Between a toy dart's tail and its spring goes a small plunger; a launcher holds five. Z = 0 is the underside of a plate that stops the plunger, and the spring's bore runs down from there, in mm.

- Plate: a 4.4 hole, through which the dart's tail (1.6 at its tip, 4 behind) pushes the plunger down.
- Bore: 5.8 across at Z 0, narrowing to 5.4 at its floor, Z −21.
- Spring: 5 outside, wire 0.5, 12 working coils, 23 free. It should be 19 long at rest.
- Stroke: 10 at most, ended by something firmer than the spring's coils.
- Load: about 8 N, and a sharp stop at every shot.
- Quantity: 300,000 a year.

The plunger is a mushroom: a head that the plate can stop, and a stem inside the spring. The head is 5.3 mm across, wider than the 4.4 mm hole, and still free in the bore at full stroke. It is 2 mm thick, which leaves the spring its 19 mm.

The stem reaches down to Z −11, so it meets the bore's floor after exactly 10 mm. The spring then still has 9 mm of room, and its coils need about 7 mm when closed, so they never take the blow. The stem tapers from 3.6 to 3.0 mm inside the spring's 4 mm, which keeps the spring straight and lets the piece leave its mould.

Acetal is tough enough for the repeated stop and slides without grease. The mould parts under the head, so no parting line runs along the stem, where the spring could catch.

CAD program (OpenSCAD, mm):

```openscad
// Pusher. Its stem guides the spring and ends the cocking stroke.

$fn = 96;

SPRING_ROOM = 21;
COCKING = 10;

// A solid of revolution from (along, radius) points.
module turned(profile)
    rotate_extrude()
        polygon([for (p = profile) [p[1], p[0]]]);

turned([
    [0, 0], [0, 2.6], [-2, 2.65], [-2, 1.8],
    [COCKING - SPRING_ROOM, 1.5], [COCKING - SPRING_ROOM, 0]
]);
```
